Each fork of a pallet truck is a steel tray with a lifting screw lying along it. This part passes the screw's pull into the tray.

- Datum: fork middle and floor.
- Tray: 166 mm wide inside, its floor at 16 mm, its walls up to 82 mm.
- Screw: 32 mm diameter, axis 50 mm up. It is lowered in from above with its bearing block.
- Bearing block: the pull presses it against this part's front face, through 2 mm of resin poured between them once the screw lies true. The block reaches down to 1 mm above the tray's floor. Four M8 bolts in a 92 x 26 rectangle about the screw axis hold it.
- Cables: along both walls above 65 mm, within 13 mm of the wall. Thin sensor leads run on the floor, 43 to 52 mm from the middle, on the left in one fork and on the right in the other.
- The lowered fork cover's underside comes down to 88 mm and needs a firm rest.
- Pull: 17 kN with full payload, 36 kN at the drive's limit.
- 400 a year.

Because the pull presses the block against the plate, the bolts only hold it in place. I use 12 mm S355, laser-cut, then drilled and tapped, and welded to the floor and both walls. The floor's bead goes on the rear face only, since one in front would foul the block. The welded edge is 126 mm on the floor and 48 on each wall. The screw pulls well above the floor, so most of the force goes into the walls: 36 kN makes about 800 N per mm at the top of their welds. A 5 mm throat there would see 160 MPa.

The screw comes in from above, so its opening is a 36 mm wide slot, open at the top, with 2 mm of room round the screw. The M8 threads run through the full 12 mm.

Above 64 mm the plate steps in to 68 mm either side of the middle, which leaves the cables 15 mm along each wall. Two notches in the lower edge, 20 wide and 11.5 high, let the sensor leads through. Having one on each side makes the same plate fit both forks. The top edge ends at 88 mm, and the lowered cover rests on its two lands.

The part in build123d (millimetres):

```python
"""Bulkhead. Takes the screw's pull; the lowered cover meets its top edge, where the lift's zero is taught.
Drawn lying flat: x runs across from the fork's middle, y up from the floor under the truck, and the front face, toward the bearing block, is at z = 12."""

from build123d import *

BOTH = (-1, 1)
X, Y, Z = Vector(1, 0, 0), Vector(0, 1, 0), Vector(0, 0, 1)
LOW = (Align.CENTER, Align.CENTER, Align.MIN)
FORK_TOP = 93
COVER_T = 5
COVER_UNDER = FORK_TOP - COVER_T
FLOOR = 16
TRAY_HALF = 83
BULKHEAD_T = 12
SCREW_Z = 50
SCREW_D = 32
BLOCK_BOLTS = (92, 26)


def aim(point, way, across=None):
    """The place at point whose z axis runs along way."""
    return Plane(point, x_dir=across or (Y if abs(way.X) > 0.99 else (X - way * way.X)), z_dir=way).location


def grid(size, centre=(0, 0)):
    return [(centre[0] + i * size[0] / 2, centre[1] + j * size[1] / 2) for i in BOTH for j in BOTH]


def mirrored(half):
    """A symmetric outline from the points of its right half."""
    return [*half, *[(-x, y) for x, y in reversed(half) if x]]


def level(points, z):
    return [(x, y, z) for x, y in points]


def holes(points, way, d, depth, lead=0):
    with Locations(*[aim(p, way) for p in points]):
        Cylinder(d / 2, depth, align=LOW, mode=Mode.SUBTRACT)
        if lead:
            Cone(d / 2 + lead, d / 2, lead, align=LOW, mode=Mode.SUBTRACT)


with BuildPart() as bulkhead:
    with BuildSketch():
        Polygon(*mirrored([(TRAY_HALF, FLOOR), (TRAY_HALF, 64), (68, 64), (68, COVER_UNDER)]), align=None)
        with Locations((0, COVER_UNDER)):
            SlotCenterToCenter(2 * (COVER_UNDER - SCREW_Z), SCREW_D + 4, rotation=90, mode=Mode.SUBTRACT)
        with Locations((-48, FLOOR), (48, FLOOR)):  # ways for the switches' leads
            RectangleRounded(20, 23, 3, mode=Mode.SUBTRACT)
    extrude(amount=BULKHEAD_T)
    holes(level(grid(BLOCK_BOLTS, (0, SCREW_Z)), 0), Z, 8, BULKHEAD_T)

result = bulkhead.part
```
